In a hand-sized rotary scrubber, this piece carries the spindle and ties the motor to the shell. z = 0 is the motor's face, z toward the sponge.

- **Motor:** pilot Ø22 × 2; three M3 threads, 7 mm deep, on Ø31 at 90°, 210° and 330°.
- **Spindle:** ball bearings 10 × 19 × 5 at z = 20–25 and 36–41; a 12 × 21 × 4 lip seal beyond them. A Ø18 collar on it fills z = 4–20; its M3 set screw at z = 9, 0°, is tightened from the side.
- **Shell:** Ø56 inside, with three Ø3.4 holes at z = 9 at 57°, 177° and 297°. From z = 36 it tapers to Ø37 at its end wall, z = 50, where a 3 mm foam gasket, Ø17 to Ø26, seals, squeezed to 2 mm.

The sponge's end, z = 94, takes 15 N sideways; peak torque is 1.5 N m. Water and cleaner stay outside the gasket. Make 50 a year.

Motor pilot, bearings and seal must share one axis, so I turn the housing from 6061-T6 and bore them all in it.

A disc Ø55.7 × 15 fills the shell with 0.15 mm to spare all round. It is thick enough for three radial M3 threads, 7.5 mm deep, that hold the shell. M3 × 20 screws pass through it into the motor with 5 mm of thread.

A Ø24.5 nose then runs to z = 48 and meets the gasket. Between the bearings the bore drops to Ø16, so each outer ring has a shoulder; one goes in from each end. The 15 N at the sponge's end loads the front bearing with 15 × (55.5 + 16) / 16 = 67 N, which is light for it.

The seal sits in a Ø21 counterbore at the front, where the wall is 1.75 mm. A Ø4.5 hole at 0° lets a key reach the set screw.

CAD program (build123d, mm):

```python
"""Spindle housing. The motor's face lies at z = 86 here, so every z is 86 more than in the brief."""

import math
from collections import namedtuple
from functools import cache
from build123d import *

Z = Vector(0, 0, 1)
PITCH = {2: 0.4, 2.5: 0.45, 3: 0.5, 4: 0.7, 5: 0.8, 6: 1, 8: 1, 20: 1.5}  # M8 and M20 are fine threads
CLEAR = {2.5: 2.9, 3: 3.4, 4: 4.5, 5: 5.5, 6: 6.6}
PLAY, LEAD_IN, DRILL_ANGLE = 0.04, 0.4, 140  # a spigot's clearance, the usual chamfer of a turned edge, the drills' point
Bore = namedtuple("Bore", "kind at way d depth")  # kind: drill, through, flat, sink, ream, ream through, tap, tap through
Profile = namedtuple("Profile", "outer inner")  # (r, z) points of a turned piece, z rising


def polar(r, angle, z=0):
    return Vector(r * math.cos(math.radians(angle)), r * math.sin(math.radians(angle)), z)


def circle(d, count, z, start=0):
    """Points on a bolt circle."""
    return [polar(d / 2, start + 360 * k / count, z) for k in range(count)]


def frame(at, way, x_dir=None):
    return Plane(at, x_dir=x_dir, z_dir=way).location


def bores(kind, points, way, d, depth=0):
    return [Bore(kind, Vector(at), way, d, depth) for at in points]


def radial(kind, d, count, z, start, size, depth):
    return [Bore(kind, at, -Vector(at.X, at.Y).normalized(), size, depth) for at in circle(d, count, z, start)]


def pilot_drill(hole):
    """Diameter and full depth of the drill that goes ahead of a tap or reamer."""
    if hole.kind.startswith("tap"):
        return round(hole.d - PITCH[hole.d] + 0.001, 2 if hole.d < 3 else 1), hole.depth + 2.5 * PITCH[hole.d] * (hole.kind == "tap")
    if hole.kind.startswith("ream"):
        return hole.d - (0.2 if hole.d <= 13 else 0.5), hole.depth + 0.7 * (hole.kind == "ream")
    return hole.d, hole.depth


@cache
def hole_shape(kind, d, depth):
    core, deep = pilot_drill(Bore(kind, None, None, d, depth))
    if kind == "sink":
        side = [(d / 2, 0), (0, d / 2)]
    elif kind == "flat" or kind.endswith("through"):
        side = [(d / 2, 0), (d / 2, depth), (0, depth)]
    else:
        side = [(d / 2, 0), (d / 2, depth), (core / 2, depth), (core / 2, deep), (0, deep + core / 2 / math.tan(math.radians(DRILL_ANGLE / 2)))]
    return Solid.revolve(Face(Wire.make_polygon([(r, 0, z) for r, z in dict.fromkeys([(0, 0), *side])])), 360, Axis.Z)


def drill(holes):
    """Cuts the holes from the part that is being built."""
    for size in dict.fromkeys((hole.kind, hole.d, hole.depth) for hole in holes):
        cut([frame(hole.at, hole.way) * hole_shape(*size) for hole in holes if (hole.kind, hole.d, hole.depth) == size])


def cut(shapes):
    add(shapes, mode=Mode.SUBTRACT)


def stepped(start, outer, inner=(), edge=LEAD_IN):
    """A turned outline from (diameter, z where it ends) steps, with a lead-in on every outside edge."""
    def side(steps, out):
        plain, z = [(-out * 99, start)], start
        for d, to in steps:
            plain, z = plain + [(d / 2, z), (d / 2, to)], to
        plain.append((-out * 99, z))
        points = []
        for a, (r, z), b in zip(plain, plain[1:], plain[2:]):
            across, along = (a, b) if a[1] == z else (b, a)
            size = min(edge, 0.4 * out * (r - across[0]))
            pair = [(r - out * size, z), (r, z + math.copysign(size, along[1] - z))]
            points += [(r, z)] if size < 0.15 else pair if across is a else pair[::-1]
        return points
    return Profile(side(outer, 1), side(inner, -1) if inner else [(0, start), (0, outer[-1][1])])


def half_section(profile):
    return Face(Wire.make_polygon([(r, 0, z) for r, z in profile.outer + profile.inner[::-1]]))


BODY_D = 62
BODY_WALL = 3
BRUSH_MOTOR_Z = 86
BRUSH_MOTOR_PCD = 31
BRUSH_MOTOR_PILOT = 22
SPINDLE_BEARING, SPINDLE_SEAL, SPINDLE_RACES, SPINDLE_SEAL_Z = (10, 19, 5), (12, 21, 4), (106, 122), 129.5
MOUNT_END = 101
NOSE_END = 134
SET_SCREW_Z = 95
MID_SCREW_Z = 95
MID_SCREW_ANGLE = 57
SPINDLE_HOUSING_PROFILE = stepped(BRUSH_MOTOR_Z, [(BODY_D - 2 * BODY_WALL - 0.3, MOUNT_END), (24.5, NOSE_END)],
                                  [(BRUSH_MOTOR_PILOT + PLAY, BRUSH_MOTOR_Z + 2.5), (SPINDLE_BEARING[1], SPINDLE_RACES[0] + SPINDLE_BEARING[2]), (16, SPINDLE_RACES[1]),
                                   (SPINDLE_BEARING[1], SPINDLE_SEAL_Z), (SPINDLE_SEAL[1], NOSE_END)])  # the outer races slide into H7 seats
SPINDLE_HOUSING_HOLES = bores("through", circle(BRUSH_MOTOR_PCD, 3, BRUSH_MOTOR_Z, 90), Z, CLEAR[3], MOUNT_END - BRUSH_MOTOR_Z)
SPINDLE_HOUSING_CROSS_HOLES = (radial("tap", BODY_D - 2 * BODY_WALL, 3, MID_SCREW_Z, MID_SCREW_ANGLE, 3, 7.5)
                               + radial("through", BODY_D - 2 * BODY_WALL, 1, SET_SCREW_Z, 0, 4.5, 20))

with BuildPart() as housing:
    revolve(half_section(SPINDLE_HOUSING_PROFILE), Axis.Z)
    drill(SPINDLE_HOUSING_HOLES + SPINDLE_HOUSING_CROSS_HOLES)

result = housing.part
```
